In a planetary roller screw, ten threaded rollers of 13 mm pitch diameter roll inside a 65 mm nut thread, their axes 26 mm from the centre. One ring at each end of the nut must keep them parallel by meshing with their toothed ends: 24 teeth, module 0.5, 20 degrees, shifted by -0.4, topped at 12.4 mm. From the end of the nut's thread outward, the roller teeth lie from 5.5 to 11.8 mm. A 65.9 mm guide ring turns freely from 12.1 to 17.9 mm, and a circlip sits at 18 mm. The nut's bore here is 70 mm, with two 3 mm pin holes opposite each other at 15 mm. Thrust goes through the threads, not the teeth. Make 1,200 a year.

Teeth and threads must roll at the same ratio, or the rollers would be forced to slip. The nut is 65 / 13 = 5 times the roller, so the ring has 5 × 24 = 120 teeth. At the 26 mm centre distance they mesh at about 30 degrees.

The ring is turned from 42CrMo4, broached, hardened, and ground outside to 69.96 mm for the 70 mm bore. It is 18 mm long and fills the space up to the circlip. The teeth take the first 12 mm. The rest is opened to 66 mm as the guide ring's housing; this is wider than the 64.7 mm tooth roots, so the broach passes straight through.

Two 3 mm cross holes at 15 mm take pins that stop the ring turning in the nut. They lie beyond the teeth, so no tooth is cut. They open onto the guide ring, so each pin must end 0.4 mm short of the 66 mm bore, or it would jam that ring.

CAD program (CadQuery, mm):

```python
"""Ring gear."""

import math
import cadquery as cq

FIT = 0.04
SCREW_D = 39
STARTS = 5
ROLLER_D = SCREW_D / (STARTS - 2)
MODULE, TEETH, SHIFT, PRESSURE_ANGLE, BACKLASH = 0.5, 24, -0.4, 20, 0.05
RING_TIP = 62.6
RING_ROOT = 64.7
GEAR_OD, GEAR_W, GEAR_TEETH_W = 70, 18, 12
GUIDE_OD = 66
GEAR_PIN_D = 3
GEAR_PIN_Z = (GEAR_W + GEAR_TEETH_W) / 2


def polar(radius, angle):
    return radius * math.cos(math.radians(angle)), radius * math.sin(math.radians(angle))


def involute(radius):
    """The polar angle of a roller tooth's flank at that radius."""
    angle = math.acos(min(1, MODULE * TEETH / 2 * math.cos(math.radians(PRESSURE_ANGLE)) / radius))
    return math.tan(angle) - angle


def gear_corners(size, tip, root, play):
    """For each tooth: three points of the flank, and the same back. size 5 is the room in the ring gear."""
    tooth = (math.pi / 2 + 2 * SHIFT * math.tan(math.radians(PRESSURE_ANGLE))) / TEETH + involute(MODULE * TEETH / 2) - involute(ROLLER_D / 2)
    half = lambda r: math.degrees((tooth + play / ROLLER_D) / size + involute(ROLLER_D / 2) - involute(r / size))
    radii = [root / 2, (root + tip) / 4, tip / 2]
    return [[polar(r, k * 360 / (size * TEETH) + side * half(r)) for side in (-1, 1) for r in radii[::-side]] for k in range(size * TEETH)]


def gear_sketch(size, tip, root, play):
    teeth = gear_corners(size, tip, root, play)
    sketch = cq.Workplane("XY").moveTo(*teeth[-1][-1])
    for a, b, c, d, e, f in teeth:
        sketch = sketch.lineTo(*a).threePointArc(b, c).lineTo(*d).threePointArc(e, f)
    return sketch.close()


gear = (
    cq.Workplane("XY")
    .circle((GEAR_OD - FIT) / 2)
    .extrude(GEAR_W)
    .faces("<Z").edges().chamfer(0.6)
    .faces(">Z").workplane().hole(GUIDE_OD, GEAR_W - GEAR_TEETH_W)
    .faces(">Z").edges().chamfer(0.3)
)
gear = gear.cut(gear_sketch(STARTS, RING_ROOT, RING_TIP, BACKLASH).extrude(GEAR_W))

pins = cq.Workplane("YZ", origin=(0, 0, GEAR_PIN_Z)).circle(GEAR_PIN_D / 2).extrude(GEAR_OD / 2, both=True)

result = gear.cut(pins)
```
